In a rotary mower, this member spans the frame above the blade. It holds the spindle's upper bearing and the gearbox that drives it. The datum is the spindle's axis.

- Two 30 mm square tubes run fore and aft, centred 182 mm to each side. It is welded on top of them.
- The bearing unit hangs beneath on four M10 bolts, 70 mm square. The spindle is 25 mm.
- A retaining ring, 33 mm across, is put on the spindle from above once the bearing is in place. It sits just under this member.
- The gearbox stands above on four 20 mm pillars, each with an M8 bolt through it, 124 mm square.
- A jaw coupling, 54 mm across, joins gearbox and spindle, 2 mm above this member. It takes up 0.4 mm of offset and 1 degree.
- Belts pull the gearbox up with about 600 N.
- Ten a year. Wet grass and vibration.

Everything here is located by holes about one axis, so a single laser-cut plate does the job and sets both bolt patterns about that axis in one cut. The bolts still have play: in this plate's holes alone bearing and gearbox can each shift by 0.5 mm, which puts them up to 1 mm out of line, and the coupling takes up only 0.4. So the gearbox is shifted until a straightedge lies flush on both halves of the coupling, all round, and only then are its bolts tightened. I choose S235, which welds to the tubes.

Thickness is a matter of stiffness. The free span is 334 mm, and 600 N shared by the pillars bends a 5 mm plate by about 1 mm if its ends are taken as hinged. A 3 mm plate would give five. The stress is about 66 MPa, beside the centre hole.

The plate is 374 mm across, so it laps 20 mm onto each tube and leaves 10 mm of tube for the weld. It is 156 mm fore and aft, 6 mm beyond the pillars. The centre hole is 42 mm, which lets the retaining ring and its pliers through. The bolt holes are 11 and 9 mm.

The model, in build123d:

```python
"""Bridge."""

from functools import cache
from build123d import *

CLEAR = {3: 3.4, 4: 4.5, 5: 5.5, 6: 6.6, 8: 9, 10: 11, 12: 13.5, 16: 16.5}  # clearance holes
INNER_RAIL_Y = 182
BRIDGE_T, BRIDGE_L = 5, 156
UNIT_BOLTS = 70
UNIT_HOLE = 42
GEARBOX_BOLTS = 124


def grid(x, y):
    return [(i * x / 2, j * y / 2) for i in (-1, 1) for j in (-1, 1)]


def plate(length, width, thickness, holes=(), corner=3):
    """Flat plate about the origin, on z = 0, with holes (x, y, diameter)."""
    with BuildPart() as part:
        with BuildSketch():
            RectangleRounded(length, width, corner)
            for x, y, d in holes:
                with Locations((x, y)):
                    Circle(d / 2, mode=Mode.SUBTRACT)
        extrude(amount=thickness)
    return part.part


UNIT_HOLES = [(0, 0, UNIT_HOLE)] + [(x, y, CLEAR[10]) for x, y in grid(UNIT_BOLTS, UNIT_BOLTS)]


@cache
def make_bridge():
    return plate(BRIDGE_L, 2 * INNER_RAIL_Y + 10, BRIDGE_T, UNIT_HOLES + [(x, y, CLEAR[8]) for x, y in grid(GEARBOX_BOLTS, GEARBOX_BOLTS)], corner=6)


result = make_bridge()
```
